This part is the floor and both sides of a 19-inch rack coolant unit, 79 kg dry, resting on 40 mm ledges under its side edges. With a 2 mm ear outside each side it passes posts 450 mm apart. Front panel and lid, both 1.5 thick, finish at y 0 and z 220; the rear is at y 900. Closed by a front frame and rear panel, the floor must hold leaked coolant. 2,000 a year.

Datum: centreline, front, underside (x; y).
M5 floor studs: 60.25, −57.75; 77, 173, 212, 308. ±60; 342, 598. −134, 5; 742, 852. −159.5, 30.5; 675.5. 0; 622.
Standoffs, 7.1 shank: −120, −90, −39, −9; 738.5, 878.5. −136.5, 7.5; 691. −84.5, 7.5; 663.
Flush M4 side screws: y 168, z 22, 193; right only, y 222, 328, z 133.
M4 ear screws: y 17, z 40, 110, 180.
M3 lid screws: ±214; 17, 300, 600, 891.5.

The floor has to hold water, so I want as few seams as possible. One sheet of 1.5 mm DC01 steel, punched and folded to a U, leaves only the two ends to be welded. It is powder coated after that welding, with threads and screw seats masked.

The U is 445 mm wide. Two 2 mm ears make 449, which leaves 0.5 mm a side between the posts for the coating and for folding errors. The top edges turn inward as 16 mm lips, 1.5 mm below the finished height, so the lid lies flush. They stiffen the long sides and carry the lid's M3 threads in drawn collars: 1.5 + 1.3 = 2.8 mm of thread, over five turns.

Floor studs and standoffs are pressed into plain 5 and 7.1 mm holes, which they fill. The side screws sit in countersinks 1.1 mm deep, which leave a 0.4 mm land and nothing standing out towards the posts. The ear screws pass through plain 4.5 mm holes.

The model, in FreeCAD:

```python
"""Chassis."""

import FreeCAD as App
import Part
from FreeCAD import Vector

W, D, H = 445, 900, 220
T = 1.5                                    # sheet, and inside radius of its bends
COLLAR = 1.3                               # height of tapped collars
LIP = 16
INSIDE = W / 2 - T
MID = H / 2
LID_EDGE = 8.5
LID_FRONT = 17
LIP_SCREWS = [(s * (W / 2 - LID_EDGE), y) for s in (-1, 1) for y in (LID_FRONT, 300, 600, D - LID_EDGE)]
CLEAR = {3: 3.4, 4: 4.5, 5: 5.5, 6: 6.6}
FLUSH_HEAD = {3: 5.6, 4: 7.5}
FLUSH_DEPTH = 1.1
STUD_HOLE = 5
FOOT_HOLE = 7.1
EAR_Y, EAR_ZS = 17, (-70, 0, 70)           # ear screws
POST_Y, POST_ZS, POST = 168, (22, 193), (24, 195, 4)
SHELF_YS, SHELF_SCREW_Z = (222, 328), 133
BIG = 63.5
GAP = 1.6
HEADER_X = INSIDE - POST[2] - BIG / 2
PUMP_YS = (125, 260)
PUMP_L = 140
PUMP_FEET = (118, 96)
PACK = (337, 220, 150)
PACK_Y = 470
CRADLE_STUDS = 120
CRADLE_STUD_Y = 18
FACE_Z = 42
BODY_BACK = 30
CHECK_BACK = 16
SPOOL_Z = (25, 58.5)
BRANCH = HEADER_X - (BODY_BACK + FACE_Z + PUMP_L + SPOOL_Z[1] + CHECK_BACK) / 2 - GAP
VALVE_X = HEADER_X - BRANCH - BODY_BACK
PUMP_X = VALVE_X - FACE_Z - GAP - PUMP_L / 2
SUPPLY = (73.5, 185, 40)
SUPPLY_XS = (-105, -24)
SLEEVE_L = 185
SLEEVE_SCREWS = (30, 140)
SLEEVE_Y = D + 1 - SLEEVE_L / 2
BACKPLANE = (160, 60)
BACKPLANE_AT = (sum(SUPPLY_XS) / 2, D - SUPPLY[1] - BACKPLANE[1] / 2)
BACKPLANE_HOLES = [(-72, 6), (72, 6), (-20, -22), (72, -22)]
HOOD = (166, 71, 70)
HOOD_Y = 675.5
WALL_XS = (-146, 17)
WALL_Y = 797
WALL_HOLE_X = 12
WALL_STUDS = 110
LEAK = (0, 622)


def grid(dx, dy, x=0, y=0):
    return [(x + i * dx / 2, y + j * dy / 2) for i in (-1, 1) for j in (-1, 1)]


PUMP_STUDS = [p for y in PUMP_YS for p in grid(*PUMP_FEET, PUMP_X, y)]
PACK_FLOOR_STUDS = grid(CRADLE_STUDS, PACK[1] + 2 * CRADLE_STUD_Y, 0, PACK_Y)
WALL_FLOOR_STUDS = [(x - s * WALL_HOLE_X, WALL_Y + e * WALL_STUDS / 2) for x, s in zip(WALL_XS, (-1, 1)) for e in (-1, 1)]
HOOD_STUD_X = HOOD[0] / 2 + WALL_HOLE_X
HOOD_FLOOR_STUDS = [(BACKPLANE_AT[0] + s * HOOD_STUD_X, HOOD_Y) for s in (-1, 1)]
FLOOR_STUDS = PACK_FLOOR_STUDS + WALL_FLOOR_STUDS + HOOD_FLOOR_STUDS + [LEAK]
SLEEVE_FEET = [p for x in SUPPLY_XS for p in grid(*SLEEVE_SCREWS, x, SLEEVE_Y)]
BACKPLANE_FEET = [(BACKPLANE_AT[0] + x, BACKPLANE_AT[1] + y) for x, y in BACKPLANE_HOLES]
POST_SCREWS = [(POST_Y, z) for z in POST_ZS]
SHELF_SCREWS = [(y, SHELF_SCREW_Z) for y in SHELF_YS]
EAR_SCREWS = [(EAR_Y, MID + z) for z in EAR_ZS]


def rounded_box(width, height, z, radius):
    box = Part.makeBox(width, D - T, height, Vector(-width / 2, T, z))
    along = [e for e in box.Edges if abs(e.tangentAt(e.FirstParameter).y) > 0.99]
    return box.makeFillet(radius, along)


def uprights(points, diameter, z, height):
    return [Part.makeCylinder(diameter / 2, height, Vector(x, y, z)) for x, y in points]


def countersinks(points, side, head):
    inward = Vector(-side, 0, 0)
    radius = head / 2 - FLUSH_DEPTH
    tools = []
    for y, z in points:
        start = Vector(side * W / 2, y, z)
        tools.append(Part.makeCone(head / 2, radius, FLUSH_DEPTH, start, inward))
        tools.append(Part.makeCylinder(radius, T, start + inward * FLUSH_DEPTH, inward))
    return tools


# Bent sheet, open at the front, the back and between the lips
cavity = rounded_box(W - 2 * T, H - 3 * T, T, T)
opening = Part.makeBox(W - 2 * LIP, D - T, H, Vector(-W / 2 + LIP, T, MID))
chassis = rounded_box(W, H - T, 0, 2 * T).cut(cavity).cut(opening)

# Tapped collars under the lips
collar_z = H - 2 * T - COLLAR
chassis = chassis.fuse(uprights(LIP_SCREWS, 3 + T, collar_z, COLLAR))
chassis = chassis.cut(uprights(LIP_SCREWS, 3, collar_z, COLLAR + T))

# Countersinks and ear screws in the sides
head = FLUSH_HEAD[4]
chassis = chassis.cut(countersinks(POST_SCREWS + SHELF_SCREWS, 1, head))
chassis = chassis.cut(countersinks(POST_SCREWS, -1, head))
chassis = chassis.cut([
    Part.makeCylinder(CLEAR[4] / 2, W, Vector(-W / 2, y, z), Vector(1, 0, 0))
    for y, z in EAR_SCREWS
])

# Floor
chassis = chassis.cut(
    uprights(PUMP_STUDS + FLOOR_STUDS, STUD_HOLE, 0, T)
    + uprights(SLEEVE_FEET + BACKPLANE_FEET, FOOT_HOLE, 0, T)
)

result = chassis.removeSplitter()
Part.show(result)
```
